Two posts hold the rear of a quadcopter's top plate 35 mm above its deck and carry two narrow light boards between them, facing aft. Each post takes one M3 screw from below and one from above, both on the same upright line. The boards are 1 mm thick and 8 mm high, and their front faces lie 0.2 mm aft of that line. An M2 screw with a 2 mm head fixes each board to each post, 11.7 and 23.8 mm above the deck. In flight a post carries about 7 N; in a crash the tail strikes the ground, and the boards and screw heads should not be first to touch. The deck and the top plate reach 2.8 mm further aft than the posts' backs. The same piece should serve left and right, which makes 3,000 a year.

The boards need shelter more than the 7 N needs strength. The post is therefore a bar with a notch in its back edge, milled from 5 mm aluminium 7075-T6, tapped and anodised.

The notch is 3 mm deep: 1 mm of board and 2 mm of screw head end flush with the post's back, so the edges of the two plates meet the ground first. It runs from 6.3 to 28.7 mm above the deck, room for both boards, and has sloping ends. Behind it 3.9 mm of metal remains, drilled through for the M2 threads.

Each end has an M3 thread 5.3 mm deep with a countersunk mouth. The drill goes 0.9 mm further, and there it just opens into the notch's sloping end; the thread itself stays whole. The post is the same on both of its flat sides, so one piece serves left and right.

The part in CadQuery (millimetres):

```python
"""Rear post. Lies flat: x runs aft from the quadcopter's middle, y up from the deck, z across. The light boards are screwed into its notch."""

import math
import cadquery as cq

CAGE_H = 35
CAGE_T = 5
EDGE_BREAK = 0.4
POST_FRONT = 46.5
POST_NOTCH = 50.4
POST_BACK = 53.4
POST_SCREW_Y = 50.2
POST_OUTLINE = [(POST_FRONT, 0, 0), (POST_BACK, 0, 0), (POST_BACK, 4.3, 0.8), (POST_NOTCH, 6.3, 1.6), (POST_NOTCH, 28.7, 1.6), (POST_BACK, 30.7, 0.8), (POST_BACK, CAGE_H, 0), (POST_FRONT, CAGE_H, 0)]
TAP_DRILL, TAP_DEPTH, DRILL_DEPTH, TAP_SINK = 2.5, 5.3, 6.2, 3.6  # M3 in the edges, countersunk
DRILL_POINT = TAP_DRILL / 2 / math.tan(math.radians(59))
LIGHT_HEIGHTS = (11.7, 23.8)


def edge_tap():
    """The room of an M3 hole in an edge, from y = 0 down."""
    return (
        cq.Workplane("XY")
        .polyline([(0, 0), (0, -DRILL_DEPTH - DRILL_POINT), (TAP_DRILL / 2, -DRILL_DEPTH), (TAP_DRILL / 2, -TAP_DEPTH), (1.5, -TAP_DEPTH),
                   (1.5, 1.5 - TAP_SINK / 2), (TAP_SINK / 2, 0)])
        .close()
        .revolve(360, (0, 0, 0), (0, 1, 0))
    )


post = (
    cq.Workplane("XY")
    .workplane(offset=-CAGE_T / 2)
    .polyline([(x, y) for x, y, r in POST_OUTLINE])
    .close()
    .extrude(CAGE_T)
)
for x, y, r in POST_OUTLINE:
    if r:
        post = post.edges(cq.selectors.NearestToPointSelector((x, y, 0))).fillet(r)
post = post.faces("|Z").edges().chamfer(EDGE_BREAK)

post = post.cut(edge_tap().translate((POST_SCREW_Y, CAGE_H, 0)))
post = post.cut(edge_tap().mirror("XZ").translate((POST_SCREW_Y, 0, 0)))

light_holes = (
    cq.Workplane("YZ", origin=(POST_FRONT, 0, 0))
    .pushPoints([(h, 0) for h in LIGHT_HEIGHTS])
    .circle(1)  # M2
    .extrude(POST_BACK - POST_FRONT)
)
result = post.cut(light_holes)
```
